- Keeps a live brass bar (550 V DC) away from the earthed steel panel behind it.
- At least 16 mm along any surface between bar and panel.
- Bar: 88 x 12.7 mm underneath, lying flat on the spacer.
- A hood screwed to the panel encloses both. Shallow pockets in its two end walls take the ends of both; from end to end and across they measure 89 x 13.8 mm at the panel and 88.7 x 13.4 mm at 16 mm height.
- The hood presses the bar down, and a screwdriver adds about 100 N when wires are clamped.
- Warm, up to about 70 °C, in a sealed box; must not feed a fire.
- 40,000 a year.

Height does the insulating: at 16 mm, the path down the spacer's side to the panel is just what is asked.

A solid block that size would sink and cool slowly, so it is moulded as an upturned tray with 2 mm walls and a closed 2 mm top. The bar lies on the top and the open rim stands on the panel. The rim has about 380 mm² of plastic, so 100 N is only 0.3 MPa.

The outside is 88.4 x 13.1 mm at the foot and tapers by 0.6 degrees, like the hood's end pockets, with about 0.3 mm of play in them. It needs no fixing of its own, as hood and panel shut it in. Glass-filled, flame-retardant nylon stays stiff at 70 °C. A plain two-part mould makes it.

The part in CadQuery (millimetres):

```python
"""Bar spacer. Carries the bar clear of the panel."""

import cadquery as cq

RIB_DRAFT = 0.6
BAR_L = 88
BAR_W = 12.7
SPACER_H = 16  # creepage from bar to panel
SHROUD_WALL = 2


def rounded_block(inset):
    profile = (
        cq.Sketch()
        .rect(BAR_L + 0.4 - 2 * inset, BAR_W + 0.4 - 2 * inset)
        .vertices()
        .fillet(3 - inset)
    )
    return (
        cq.Workplane("XY")
        .placeSketch(profile)
        .extrude(SPACER_H - inset, taper=RIB_DRAFT)
    )


cavity = rounded_block(SHROUD_WALL).faces(">Z").edges().fillet(0.6)
spacer = rounded_block(0).cut(cavity)

result = spacer
```
